- Front cross member of a launcher's upper deck; it carries a cord winch.
- Datum: centreline, front face and underside. Plus is right.
- Three winch pillars, 15 mm square, at −167, 20.5 and 167 mm. The winch motor's bracket has screws at −51 and −17 mm, a front post at −126.5 mm. All these are screwed through the front face, 11 mm up.
- From below, 8.5 mm behind the front face: deck rails at 0 and ±103 mm, corner plates at ±140 and ±181 mm.
- All screws M3.
- Load: cords pull each outer pillar rearward with about 40 N, 40 mm up.
- Room: 376 mm between side channels; a gear turns 23 mm above the datum.
- One a year.

The pillars need a floor to stand on and a wall to be screwed to. An angle gives both, so I take 20 × 15 × 1.5 mm 6063 with the short leg level. It is sawn to 375 mm, which leaves 0.5 mm at each side channel.

A pillar pulled rearward turns about its lower front corner, held by one screw 9.5 mm above its seat. The cord acts 38.5 mm above that seat, so the screw pulls with 40 × 38.5 / 9.5 = 162 N. This bends the upright leg locally. How far it gives when the winch stalls is to be tested. The corner plates' screws stand on both sides of each outer pillar and limit the twist there.

The upright leg ends 3 mm below the gear. The holes lie in two straight rows, one in each leg, which suits a drilling jig.

CAD program (OpenSCAD, mm):

```openscad
/* Deck front. Its origin is the brief's datum, but its own x points up, y to the rear and z to the left. */

$fn = 96;

SIDES = [-1, 1];
EDGE = 0.4;  // overrun of the hole cutters at each end
CLEARANCE = 3.4;
RAIL_SPACER = 8;
BEAM_W = 20;
BEAM_H = 15;
BEAM_WALL = 1.5;
GAUGE = 8.5;  // hole line from the heel of an angle
TUBE_W = 15;  // cross bars, runners and posts
RUNNER_X = 103;
WALL_H = 2;
WALL_X = RUNNER_X + TUBE_W / 2 + RAIL_SPACER;
POST_IN = WALL_X + WALL_H;
FRONT_POST_W = 12;
DECK_Z = 517;
DECK_HALF = 203;
DECK_FACE_Z = 528;
HORN_H = 15;
HORN_PLATE_X = [140, 181];
LADDER_W = 35;
LADDER_X = POST_IN - LADDER_W / 2;
PILLAR_X = [-167, 20.5, 167];
FEED_FOOT_HOLES = [-51, -17];

FRONT_POST_X = -POST_IN - FRONT_POST_W / 2;
LENGTH = 2 * (DECK_HALF - HORN_H - 0.5);

// Hole positions to the right of the middle, in the flat leg and in the upright leg
DECK_HOLES = [0, for (s = SIDES, x = [LADDER_X, each HORN_PLATE_X]) s * x];
FACE_HOLES = [FRONT_POST_X, each PILLAR_X, each FEED_FOOT_HOLES];

// The section of an angle has its heel at the origin.
module profile(w, h, wall) {
    difference() {
        square([w, h]);
        translate([wall, wall]) square([w, h]);
    }
}

// Clearance hole through one wall, along z
module clear() {
    translate([0, 0, -EDGE])
        cylinder(d = CLEARANCE, h = BEAM_WALL + 2 * EDGE);
}

difference() {
    linear_extrude(LENGTH, center = true)
        profile(BEAM_W, BEAM_H, BEAM_WALL);

    for (x = DECK_HOLES)
        translate([0, GAUGE, -x]) rotate([0, 90, 0]) clear();

    for (x = FACE_HOLES)
        translate([DECK_FACE_Z - DECK_Z, 0, -x]) rotate([-90, 0, 0]) clear();
}
```
